A 50 kg battery, 300 mm wide, stands in the nose of a site robot and is held down by two straps across its width. Taking the tray surface and the battery's centreline as datums, its top is at 283 mm, and M6 threads for each strap lie 178 mm to either side. Rubber pads, 20 mm across and 6 mm high, go between strap and battery at 130 mm to either side and should be squeezed by 1 mm. The body walls are 200 mm from the centreline, and cable plugs begin 27 mm from the rear strap's middle. On a trailer, a jolt may try to lift the battery with a force equal to its weight. Yearly need: 400.

The strap must hold the battery down without pressing steel on its case. I laser cut it from 2 mm S235 sheet, 40 mm wide with two holes, and bend it on a press brake.

Its underside is 288 mm above the tray. The 6 mm pads then have 5 mm of room, which gives the 1 mm squeeze when the feet are screwed down. The legs stand 151 mm from the centreline, 1 mm clear of the battery. The feet end at 195 mm, inside the walls, and their 7.5 mm holes allow for bending tolerance. At 40 mm wide, the strap stays 7 mm from the plugs.

In the jolt each leg pulls with 490/4 = 123 N. The foot bends over about 21 mm between leg and screw head: 123 × 21/26.7 = 97 MPa, under half of yield. Powder coating keeps off rust.

The model, in CadQuery:

```python
"""Battery strap."""

import cadquery as cq

STRAP = 2
TUBE = 40
CLEAR = {3: 3.4, 4: 4.5, 5: 5.5, 6: 6.6, 8: 9, 10: 11, 12: 13.5}  # ISO 273 medium
NOSE_FRAME_W = 396
NOSE_SCREW_X = 178
BATTERY = (300, 390, 280)
BATTERY_MAT = 3
BUFFER = (20, 6)
BUFFER_SQUEEZE = 1
STRAP_SIDE, STRAP_FOOT, STRAP_TOP = BATTERY[0] / 2 + 1, NOSE_FRAME_W / 2 - 3, BATTERY[2] + BATTERY_MAT + BUFFER[1] - BUFFER_SQUEEZE

side, foot, top = STRAP_SIDE, STRAP_FOOT, STRAP_TOP

# Half of the bent section, inner bend radius equal to the gauge
strap = (
    cq.Workplane("XZ")
    .moveTo(0, top)
    .lineTo(side - STRAP, top)
    .tangentArcPoint((side, top - STRAP), relative=False)
    .lineTo(side, 2 * STRAP)
    .tangentArcPoint((side + 2 * STRAP, 0), relative=False)
    .lineTo(foot, 0)
    .lineTo(foot, STRAP)
    .lineTo(side + 2 * STRAP, STRAP)
    .tangentArcPoint((side + STRAP, 2 * STRAP), relative=False)
    .lineTo(side + STRAP, top - STRAP)
    .tangentArcPoint((side - STRAP, top + STRAP), relative=False)
    .lineTo(0, top + STRAP)
    .close()
    .extrude(TUBE / 2, both=True)
    .mirror("YZ", union=True)
)

# Screw holes in the feet
screws = (
    cq.Workplane("XY")
    .pushPoints([(s * NOSE_SCREW_X, 0) for s in (-1, 1)])
    .circle((CLEAR[6] + 0.9) / 2)
    .extrude(STRAP)
)

result = strap.cut(screws)
```
